This is the roof of a serving robot, about 1.1 m above the floor, and people will lift the 38 kg machine by it. From the floor under the middle of the axle, with the front at -y, it stands on a shelf at z = 1080, with screw holes at x = ±112, y = -14 and 52, and meets the side shells at z = 1030, where the body is about 160 mm to each side. The shelf also has a 30 mm hole at x = 76, y = 15, for the stop button's body. In front the roof meets the black bezel round the head's glass screen, in an arc that crosses the top at y = -32, and at the rear it ends at z = 1075, over the open tray bay. It carries an emergency stop button with a 16 mm body and a 30 mm head, 11 mm high, which must be easy to strike but guarded against knocks from the side; a round window, 84 mm across with a 92 mm flange, centred over a camera at y = 55; and a lit touch key of 40 x 7 mm. It is used indoors and wiped daily, and 3,000 are needed a year.

Lifting by the roof puts about 370 N on four screws, 93 N each, so this cover is tougher than a plain lid: moulded PC-ABS with a 4 mm wall. Four bosses reach down to the shelf and take thread-forming screws from below, which leaves the top without screw heads.

The stop button sits in a dish 5 mm deep with sloping sides, at x = 76, y = 15. Its head then stands 6 mm over the flat of the roof instead of 11, though about 7.5 mm on the outer side, where the roof curves down: easy to strike, harder to knock from the side. A tray laid across it could still press it. The robot then brakes, but about 2 s later its motors lose their power and run free. A push of 7 to 13 N rolls it, and a 5 degree ramp pulls with 38 x 9.81 x sin 5° = 32 N, or 68 x 9.81 x sin 5° = 58 N with 30 kg on board, so there it would roll away. Before it works on ramps, its wheels need a brake that holds the loaded robot without power, with a hand release so that a dead robot can still be pushed aside.

The window goes in from below. Its flange bears under a 2.4 mm ledge round an 84.6 mm hole, so a push from above is left to the bond, while the window can't be pulled out. The touch key lies over a narrower slot, which leaves a rim to stick it to.

Four small lugs reach 6 mm below the seam inside the side shells and keep the edges in line.

The model, in CadQuery:

```python
"""Head cover."""

import math
import cadquery as cq

SIDES = (-1, 1)
BODY_WALL = 4
GAP = 0.25  # each piece stands back this far from a seam
SEAM = 15  # the widest line, where front and rear shells meet
DRAFT = math.tan(math.radians(1))
ROOF_FALL = 0.07
BODY = (
    (199, 206, -213, 216, 2.2, 2.2, 0), (240, 201.5, -207.5, 213, 2.2, 2.2, 0), (280, 199.5, -205, 211, 2.25, 2.2, 0),
    (335, 198, -203, 209, 2.3, 2.2, 0), (410, 196.5, -200.5, 204, 2.4, 2.2, 0), (510, 195, -197.5, 196, 2.55, 2.3, 0),
    (630, 192, -194, 184, 2.65, 2.4, 0), (765, 187, -190, 168, 2.8, 2.6, 0), (880, 180, -186, 154, 3.1, 2.8, 0),
    (950, 173, -184, 146, 3.75, 2.8, 0), (1000, 166, -183, 141, 4.35, 2.8, 0), (1040, 157, -180, 138, 4.5, 2.8, 0.01),
    (1068, 148, -170, 136, 4.5, 2.8, 0.04), (1085, 137, -148, 134, 4.5, 2.8, 0.06), (1095, 120, -112, 130, 4.3, 2.8, ROOF_FALL),
    (1100, 98, -70, 124, 4, 2.8, ROOF_FALL), (1102, 74, -28, 116, 3.8, 2.8, ROOF_FALL))
HEAD_SEAM = 1030
PANEL_EDGE = ((-222, 362), (-201, 373), (-182, 385), (-166, 404), (-156, 436), (-152, 520), (-151, 700),
              (-149, 870), (-142, 925), (-122, 975), (-89, 1025), (-52, 1072), (-26, 1115))
FACE_ARC = (-455, 400)  # from above: y of its centre, and its radius
RIM = 330
WING_EDGE = ((74, RIM), (37, 338), (12, 361), (-6, 406), (-29, 520), (-44, 650), (-53, 790),
             (-54, 890), (-44, 965), (-17, 1023), (15, 1052), (55, 1069), (105, 1075))
FACE = cq.Plane((0, -112, 1036), (1, 0, 0), (0, -1, 1))  # the head's face, leaning back 45 degrees
ROOF = cq.Plane((0, SEAM, BODY[-1][0]), (1, 0, 0), (0, ROOF_FALL, 1))
TOP_CAMERA_V, TOP_WINDOW_D = 40, 84  # along the roof from the seam
WINDOW_LEDGE = 2.4
WINDOW_FLANGE_D = 92
STOP_AT, STOP_SINK, TASK_KEY_V, TASK_KEY = (76, 0), 5, 92, (40, 7)
PANEL_HOLE = 16.6
HEAD_SHELF = 1080
STAY_SCREW_X = 112


def pairs(*spots):
    """Each spot and its mirror image across the middle."""
    return [(side * x, *rest) for x, *rest in spots for side in SIDES]


COVER_BOSSES = pairs((STAY_SCREW_X, -14), (STAY_SCREW_X, 52))


def distances(points):
    """The distance run from the first point to each point."""
    run = [0]
    for a, b in zip(points, points[1:]):
        run.append(run[-1] + math.dist(a, b))
    return run


def section(z, half, front, rear, n_front, n_rear, fall):
    """A level outline of two superellipse halves, which lean in from the seam by the draft."""
    edges = []
    for depth, n in ((front - SEAM, n_front), (rear - SEAM, n_rear)):
        lean = DRAFT * abs(depth)
        turns = [k * math.pi / 400 for k in range(401)]
        rise = [abs(math.sin(t)) ** (2 / n) if 0 < k < 400 else 0 for k, t in enumerate(turns)]
        fine = [((half - lean * r) * math.copysign(abs(math.cos(t)) ** (2 / n), math.cos(t)), SEAM + depth * r, z - fall * depth * r)
                for t, r in zip(turns, rise)]
        run = distances(fine)
        points = [cq.Vector(*fine[0])]
        for k in range(1, 16):
            s = run[-1] * k / 16
            i = sum(r <= s for r in run) - 1
            a, b = cq.Vector(*fine[i]), cq.Vector(*fine[i + 1])
            points.append(a + (b - a) * ((s - run[i]) / (run[i + 1] - run[i])))
        points.append(cq.Vector(*fine[-1]))
        ways = [cq.Vector(-lean, way * depth, -way * fall * depth).normalized() * (run[-1] / 16) for way in (1, -1)]
        edges.append(cq.Edge.makeSpline(points, tangents=ways, parameters=list(range(17)), scale=False))
    return cq.Wire.assembleEdges(edges)


def even(rows, count):
    """Rows at even steps, on curves that pass through the given ones and never overshoot them; each with its rates of change."""
    steps = [math.hypot(b[0] - a[0], max(abs(v - u) for u, v in zip(a[1:4], b[1:4]))) for a, b in zip(rows, rows[1:])]
    rates = [[(v - u) / h for u, v in zip(a, b)] for a, b, h in zip(rows, rows[1:], steps)]
    slopes = [rates[0], *([2 * p * q / (p + q) if p * q > 0 else 0 for p, q in zip(a, b)] for a, b in zip(rates, rates[1:])), rates[-1]]
    for i in range(count):
        s, k = i * sum(steps) / (count - 1), 0
        while k < len(steps) - 1 and s > steps[k]:
            s, k = s - steps[k], k + 1
        t, h, ends = s / steps[k], steps[k], list(zip(rows[k], rows[k + 1], slopes[k], slopes[k + 1]))
        yield ([(1 + 2 * t) * (1 - t) ** 2 * a + t * (1 - t) ** 2 * h * p + t * t * (3 - 2 * t) * b + t * t * (t - 1) * h * q for a, b, p, q in ends],
               [6 * t * (1 - t) * (b - a) / h + (1 - t) * (1 - 3 * t) * p + t * (3 * t - 2) * q for a, b, p, q in ends])


def skin(rows, depth, count, square_above=1e4):
    """The solid that lies depth under the loft through rows. Rows over square_above sink square to the surface, the others level."""
    wires = []
    for (z, half, front, rear, *rest), (dz, dhalf, *_) in even(rows, count):
        lean = math.atan2(-dhalf, dz) if z > square_above else 0
        inset = depth * math.cos(lean)
        wires.append(section(z - depth * math.sin(lean), half - inset, front + inset, rear - inset, *rest))
    return cq.Solid.makeLoft(wires)


def body(depth):
    """Body and head, with the flat face."""
    before_face = cq.Workplane(FACE).workplane(offset=-depth).rect(1200, 1200).extrude(600)
    return cq.Workplane(obj=skin(BODY, depth, 44, 600)).cut(before_face)


def beside(edge, rest, level_ends=None):
    """A cutter right across the robot: an edge seen from the side, closed by straight lines through rest."""
    outline = cq.Workplane("YZ").spline(list(edge), tangents=level_ends, parameters=distances(edge), scale=False)
    for y, z in rest:
        outline = outline.lineTo(y, z)
    return outline.close().extrude(320, both=True)


def panel_zone(grow=0):
    """All that is black, in front of the panel's edge."""
    return beside(PANEL_EDGE, ((PANEL_EDGE[-1][0], 1250), (-350, 1250), (-350, PANEL_EDGE[0][1]))).translate((0, grow, -grow))


def face_zone(grow=0):
    """The panel zone, whose top follows the arc of the glass"""
    y, radius = FACE_ARC
    glass = cq.Solid.makeCone(radius + grow, radius + 30 + grow, 400, cq.Vector(0, y, 800), cq.Vector(0, 0, 1))
    return panel_zone(grow).intersect(cq.Workplane(obj=glass))


def bay():
    """The open rear, behind the wings and under the head."""
    return beside(WING_EDGE, ((350, WING_EDGE[-1][1]), (350, WING_EDGE[0][1])), ((-1, 0), (1, 0)))


def pilot(at, length, screw=3.5):
    """The hole for a thread-forming screw: about 0.8 d where it grips, with half the usual draft."""
    return cq.Workplane(obj=cq.Solid.makeCone(
        0.425 * screw, 0.425 * screw - 0.55 * DRAFT * length, length, cq.Vector(*at), cq.Vector(0, 0, 1)))


def boss(at, length=60, screw=3.5):
    post = cq.Solid.makeCone(
        0.95 * screw, 0.95 * screw + 0.55 * DRAFT * length, length, cq.Vector(*at), cq.Vector(0, 0, 1))
    return cq.Workplane(obj=post).cut(pilot(at, length, screw))


def roof_form(depth):
    """The head with a dish that guards the stop button."""
    dish = (
        cq.Workplane(ROOF)
        .workplane(offset=-STOP_SINK - depth)
        .center(*STOP_AT)
        .circle(16 + depth / 2)
        .extrude(12, taper=-35)
    )
    return body(depth).cut(dish)


COVER_LUGS, COVER_LUG = pairs((150.5, -60), (151.4, -30)), (6.5, 2.8, 6)  # width, thickness and reach under the seam

head = cq.Workplane("XY", origin=(0, 0, HEAD_SEAM + GAP)).rect(800, 800).extrude(1200 - HEAD_SEAM - GAP)
cover = roof_form(0).cut(roof_form(BODY_WALL)).intersect(head)
cover = cover.cut(face_zone(GAP)).cut(bay())

mid_wall = body(BODY_WALL / 2)
for x, y in COVER_BOSSES:
    cover = cover.union(boss((x, y, HEAD_SHELF)).intersect(mid_wall))

lugs = (  # they reach down inside the wings
    cq.Workplane("XY", origin=(0, 0, HEAD_SEAM + 24))
    .pushPoints(COVER_LUGS)
    .rect(*COVER_LUG[:2])
    .extrude(-24 - COVER_LUG[2], taper=0.6)
)
cover = cover.union(lugs.intersect(mid_wall))

window = cq.Workplane(ROOF).center(0, TOP_CAMERA_V).circle((TOP_WINDOW_D + 0.6) / 2).extrude(-6)
flange = (
    cq.Workplane(ROOF)
    .workplane(offset=-WINDOW_LEDGE)
    .center(0, TOP_CAMERA_V)
    .circle((WINDOW_FLANGE_D + 0.8) / 2)
    .extrude(-3)
)
stop_hole = cq.Workplane(ROOF).center(*STOP_AT).circle(PANEL_HOLE / 2).extrude(-12)
task_key = cq.Workplane(ROOF).center(0, TASK_KEY_V).slot2D(TASK_KEY[0] - 3, TASK_KEY[1] - 2.5).extrude(-6)
cover = cover.cut(window).cut(flange).cut(stop_hole).cut(task_key)

result = cover
```
